Above each wheel of a sprung robot, a coil spring pushes up against the deck. One small part has to centre the spring's upper end and also keep a rubber-like stop washer in place.

- Deck: 5 mm plate. An M5 × 16 countersunk screw comes down through it on the spring's axis.
- Stop washer: 40 outside, 14 bore, 4 thick, flat under the deck. The suspension arm strikes it 12 to 17 mm from the axis.
- Spring: 20 outside, 14.4 inside, up to 220 N, and 38 mm long at its shortest.
- The deck is lowered onto all four springs at once. The suspension arms hang then, and lean each spring's top 2.4 mm off its screw's axis.
- 240 a year.

Everything here is round about one screw, so I turn it from 6061 bar and tumble it. An M5 thread runs right through its 16 mm length, and the screw reaches 11 mm into it.

The top is a 13.8 mm spigot, 4 mm long. It fits the washer's bore and is as long as the washer is thick, so the screw pulls metal against the deck and does not crush the washer.

Next comes a flange, 2 mm thick and 20 mm across. It covers the washer's bore and seats the whole spring, yet ends 2 mm short of where the arm strikes.

Below it a 13.8 mm nose centres the spring with 0.3 mm to spare all round. Its last 4 mm taper to 8.8 mm, to find four springs at once when the deck comes down. The tip catches a spring that is up to 2.8 mm off the axis, 0.4 mm more than the springs lean; a 10.8 mm tip would catch only 1.8 mm, 0.6 mm too little. The taper leaves 1.9 mm of wall round the thread.

The model, in OpenSCAD:

```openscad
// Spring guide, drawn upside down: z = 0 is the spigot's face against the deck, and +z points down to the nose.

$fn = 96;

buffer_t = 4;
spring_od = 20;
guide_t = 2;
guide_d = 13.8;
guide_l = 16;
bore_r = 2.5;

guide_nose = [
    [guide_d / 2 - 2.5, guide_l],
    [guide_d / 2, guide_l - 4],
    [guide_d / 2, buffer_t + guide_t],
    [spring_od / 2, buffer_t + guide_t]
];  // the tip finds a spring that leans 2.4 off the axis

spring_guide = concat(
    [[bore_r, guide_l]],
    guide_nose,
    [
        [spring_od / 2, buffer_t],
        [guide_d / 2, buffer_t],
        [guide_d / 2, 0],
        [bore_r, 0]
    ]
);

rotate_extrude()
    polygon(spring_guide);
```
